A kitchen trolley's uprights are clamped to a pressed steel tray whose floor is only 1 mm thick. We need something under each corner that takes the upright's bending moment and leads it to the tray's walls.

Measure from the upright's axis. The floor's underside is flat out to 22 mm toward both walls, with a 32 mm radius at the corner; beyond that it curves up. A leg with a 19 mm round end presses from below. Its M8 stud stands 16 mm out and must still reach 10 mm into the upright above the floor. A push on the trolley puts 11.5 N m into the joint from the upright, and a braked leg adds up to 6.3 N m. Inward there is free floor for 150 mm. The tray is mild steel and will be coated afterwards. That makes 120,000 a year.

Round the 60 mm edge of the leg, the two moments together, 17.8 N m, come to about 300 N mm per mm. In 2 mm plate that is 450 MPa, above the yield of S235; in 3 mm it is about 200. The stud would allow up to 5 mm, so 3 mm fits with room.

It is a flat three-sided plate, blanked and pierced in one small die. Two edges, each with about 51 mm of straight, run along the feet of the walls, where they are stitch welded, because the walls are the stiff part of the tray. The third side cuts the corner off, since metal further in would carry little. The corner follows the floor's 32 mm radius, so the plate lies flat and stops where the floor begins to curve.

The tips are 5 mm wide with 1.5 mm radii, which spares the die sharp points. The 9 mm hole leaves 0.5 mm round the stud.

The part in FreeCAD (millimetres):

```python
"""Tray gusset."""

import FreeCAD as App
import Part
from FreeCAD import Vector

POST_X = 275
TRAY_L = 600
TRAY_R = 35
TRAY_T = 1
FLOOR_R = 2  # inside radius at the foot of the wall
TRAY_HOLE = 9  # for the leg studs
GUSSET_LEG, GUSSET_T = 90, 3  # plates under the corners lead the posts' sway into the walls
PLATE_TIP = 5
PLATE_R = 1.5


def corner_outline(reach, radius, leg):
    """Corners (x, y, radius) of a five-sided plate whose two legs lie at reach from a post's axis."""
    far = PLATE_TIP - leg
    return [(reach + x, reach + y, r) for x, y, r in
            [(0, 0, radius), (far, 0, PLATE_R), (far, -PLATE_TIP, PLATE_R), (-PLATE_TIP, far, PLATE_R), (0, far, PLATE_R)]]


GUSSET_OUTLINE = corner_outline(TRAY_L / 2 - TRAY_T - FLOOR_R - POST_X, TRAY_R - TRAY_T - FLOOR_R, GUSSET_LEG)


def blank(corners, thickness):
    points = [Vector(x, y, 0) for x, y, r in corners]
    plate = Part.Face(Part.makePolygon(points + points[:1])).extrude(Vector(0, 0, thickness))
    for x, y, r in corners:
        middle = Vector(x, y, thickness / 2)
        edge = min(plate.Edges, key=lambda e: e.CenterOfMass.distanceToPoint(middle))
        plate = plate.makeFillet(r, [edge])
    return plate


gusset = blank(GUSSET_OUTLINE, GUSSET_T).cut(Part.makeCylinder(TRAY_HOLE / 2, GUSSET_T))

result = gusset
Part.show(result)
```
